The side panels of a driverless carrier each have an upright slot, 30 x 180 mm with round ends, in 2 mm painted steel sheet. Behind the panel lie cables and live parts. This part backs the slot, so that it shows as a clean recess and neither fingers nor swarf get through.

1. Fits against the panel's inner face, centred on the slot, and stays with the panel when that is taken off. The panel is first lifted 4.5 mm, and then drawn outward.
2. Frame rails lie 98 mm above and below the slot's middle; a cross wall passes 50 mm to one side of it. Up to 40 mm behind the panel is free.
3. Seen from outside, the recess is 15 mm deep, and none of this part's edges show.
4. Painted together with the panel.
5. It carries no load but a hand's push.
6. Two a vehicle, 120 a year.

It has to be fixed to thin painted sheet and take the same paint, so it is made of the same 2 mm DC01 and tack-welded to the panel before painting. At 120 a year a laser-cut blank with four folds needs no press tool.

Inside, the pan measures 32 x 182 mm, 1 mm more than the slot all round. Its walls then stay hidden behind the slot's edge, even if it is welded on slightly off centre. It can be a plain rectangle, because the panel itself shows the round ends.

The walls reach 13 mm up from the floor that shows. With the panel's 2 mm that makes the 15 mm recess. The bends stop short of the corners, and the walls run on until they all but meet. Beside the floor, each corner so leaves the brake with a hole about 3 mm across, which would stop a finger but not swarf. All four corners are therefore welded shut with filler, from floor to rim, before the pan is tacked to the panel and painted. At the rim the welds are ground flush, so that it lies flat on the panel. The model shows the corners open, as they leave the brake. Outside it is 186 mm tall, which leaves 5 mm to either rail. With the panel lifted 4.5 mm to come off, only 0.5 mm is left to the upper one, so the corner welds are ground flush outside too, the tacks to the panel sit on the long sides only, and the pan must not be welded on above centre.

The model, in CadQuery:

```python
"""Slot pan. z = 0 is the floor that shows, y is upright, and the walls rise to the panel's inner face at z = 13."""

import math
import cadquery as cq

SKIN = 2
FOLD_R = 2  # inside radius of covers and pans
SLOT_W = 30
SLOT_H = 180
RECESS = 15


def folded_wall(x, length, t, r, height):
    """A right-angled bend and its wall, rising from the floor's edge at x; length is that of the edge."""
    c = math.sqrt(0.5)
    # the bend stops short of a corner, and the wall reaches on until it all but meets the next
    bend = (
        cq.Workplane("XZ")
        .moveTo(x, -t)
        .threePointArc((x + (r + t) * c, r - (r + t) * c), (x + r + t, r))
        .lineTo(x + r, r)
        .threePointArc((x + r * c, r - r * c), (x, 0))
        .close()
        .extrude((length - t) / 2, both=True)
    )
    wall = (
        cq.Workplane("XY", origin=(x + r + t / 2, 0, r))
        .rect(t, length + 2 * (r - 0.2))
        .extrude(height - r - t)
    )
    return bend.union(wall)


w = SLOT_W + 2
h = SLOT_H + 2
depth = RECESS

floor_w = w - 2 * FOLD_R
floor_h = h - 2 * FOLD_R

# the corners are drawn open, as they leave the brake; they are welded shut from floor to rim and ground flush before painting
pan = cq.Workplane("XY").rect(floor_w, floor_h).extrude(-SKIN)
side = folded_wall(floor_w / 2, floor_h, SKIN, FOLD_R, depth)
end = folded_wall(floor_h / 2, floor_w, SKIN, FOLD_R, depth)
for wall, angle in ((side, 0), (end, 90), (side, 180), (end, 270)):
    pan = pan.union(wall.rotate((0, 0, 0), (0, 0, 1), angle))

result = pan
```
